A camera head stands on this block, which joins its pan shaft to a 180 mm square plate 51 mm below and shelters the connectors between them from rain. On top it meets an 88 mm flange with a 36 mm spigot 2 high, six M4 threads on a 64 mm circle and a 3 mm dowel on the same circle, midway between two of them, and it must hold the 35 x 2.5 flange of a slip ring in the shaft's bore up against a 1.5 mm O-ring under the spigot, while the ring's 22 mm body reaches 9.5 mm below that flange; below, the plate has four M5 clearance holes on a 90 mm square and a power plug in its middle. One side needs a 24 mm panel socket with two M3 screws at opposite corners of 19 x 24 mm, another an M8 plug and an M8 vent, a third two M3 threads 34 mm apart for the type plate, a crash stop brings 3.4 kN sideways and 1,240 N m at the top face, and ten are needed a year.

The block is a stiff cup turned upside down, milled from aluminium plate. A 100 mm room, 43 mm deep, leaves an 8 mm roof for the six M4 screws and space for plug, socket and leads.

The outside is 146 mm round, so the M5 threads, 63.6 mm from the axis, have metal all round. Four flats, 122 apart, give the panel socket, plug and vent flat faces to seal on. In the roof a 36 mm recess, 5.7 mm deep, takes the spigot, the slip ring's flange and the O-ring, squeezed to 80 %. A 24 mm hole lets the slip ring's 22 mm body and its leads through. The lower face has no seal of its own, and rain that stands on the plate would creep under it to the plug, so the block is set on a bead of neutral-curing silicone sealant, laid between the room and the M5 holes. The bead is cut and laid afresh whenever the plate comes off.

At the lower face the crash moment grows to about 1,415 N m. The two M5 screws on the pulled side then see 6.5 kN each, about the yield of stainless steel, and the M4 screws above up to 6.4 kN, which would break stainless ones. A tether would only catch a head that has come off, so both sets of screws are steel of class 12.9, which yields at about 15 kN in M5 and 9.5 kN in M4, 2.3 and 1.5 times the load. They have a zinc-flake coating, since bare steel this hard rusts and can crack in the rain. The model below is of the block alone, without sealant or screws.

The part in OpenSCAD (millimetres):

```openscad
/* Base block. */

$fn = 192;
eps = 0.01;

BASE = 122;
BASE_D = 146;
BASE_H = 51;
BASE_ROOM = 100;
BASE_SCREWS = 90;
BASE_PLUGS = [[-10, 20], [-28, 36]];
BASE_SOCKET = [-11, 26];
TYPE_SCREWS = [[-17, 36], [17, 36]];
SOCKET_D = 24;
SOCKET_PITCH = [19, 24];
OUTPUT_PCD = 64;  // six M4 and a dowel
OUTPUT_WALL = 8;
SPIGOT_D = 36;
SPIGOT_H = 2;
SHAFT_BORE = 22;
PIN_SLIP = 3.1;
SLIP_FLANGE = [35, 2.5];
SLIP_SEAL = [30, 1.5];
SQUEEZED = 0.8;  // what is left of an O-ring's cord
PITCH = [[3, 0.5], [4, 0.7], [5, 0.8], [6, 1], [8, 1.25], [10, 1.5], [12, 1.75]];
CLEAR = [[3, 3.4], [4, 4.5], [5, 5.5], [6, 6.6], [8, 9], [10, 11]];

// Rotations that turn z out of each face
UP = [0, 0, 0];
DOWN = [180, 0, 0];
RIGHT = [0, 90, 0];
LEFT = [0, -90, 0];
NEAR = [90, 0, 0];

function circle_of(pcd, count, z = 0, start = 0) =
    [for (k = [0 : count - 1])
        let (a = start + 360 * k / count)
        [pcd / 2 * cos(a), pcd / 2 * sin(a), z]];

function corners(width, length, z = 0, at = [0, 0]) =
    [for (sx = [-1, 1], sy = [-1, 1])
        [at[0] + sx * width / 2, at[1] + sy * length / 2, z]];

module holes(points, d, depth, up = UP) {
    for (p = points)
        translate(p)
            rotate(up)
                translate([0, 0, -depth])
                    cylinder(d = d, h = depth + eps);
}

// Blind threads, with the tap drill's run-out under them.
module tapped(points, d, depth, up = UP) {
    pitch = lookup(d, PITCH);
    holes(points, d, depth, up);
    holes(points, d - pitch, depth + 3 * pitch, up);
}

SOCKET_SCREWS = [for (s = [-1, 1]) [s * SOCKET_PITCH[0] / 2, -s * SOCKET_PITCH[1] / 2]];
PAN_CLOCK = 120;  // the pan shaft's dowel and screws are turned so far on the base

module base() {
    through = OUTPUT_WALL + eps;
    plugs = [for (p = BASE_PLUGS) [-BASE / 2, p[0], p[1]]];

    difference() {
        linear_extrude(BASE_H)
            intersection() {
                circle(d = BASE_D);
                square(BASE, center = true);
            }

        holes([[0, 0, 0]], BASE_ROOM, BASE_H - OUTPUT_WALL, DOWN);  // a bead of silicone sealant runs round its mouth
        // an O-ring seals the shaft's bore and presses the slip ring's flange down
        holes([[0, 0, BASE_H]], SPIGOT_D, SPIGOT_H + SLIP_FLANGE[1] + SQUEEZED * SLIP_SEAL[1]);
        holes([[0, 0, BASE_H]], SHAFT_BORE + 2, through);
        holes(circle_of(OUTPUT_PCD, 6, BASE_H, 30), lookup(4, CLEAR), through);
        holes(circle_of(OUTPUT_PCD, 1, BASE_H, PAN_CLOCK + 180), PIN_SLIP, through);
        tapped(corners(BASE_SCREWS, BASE_SCREWS), 5, 12, DOWN);  // these screws and the M4 in the roof are of class 12.9, for the crash load
        holes(plugs, 8, 10, LEFT);
        holes(plugs, 6.8, 26, LEFT);
        holes([[BASE_SOCKET[0], -BASE / 2, BASE_SOCKET[1]]], SOCKET_D, 20, NEAR);
        tapped([for (p = SOCKET_SCREWS) [BASE_SOCKET[0] + p[0], -BASE / 2, BASE_SOCKET[1] + p[1]]], 3, 6, NEAR);
        tapped([for (p = TYPE_SCREWS) [BASE / 2, p[0], p[1]]], 3, 7, RIGHT);
    }
}

base();
```
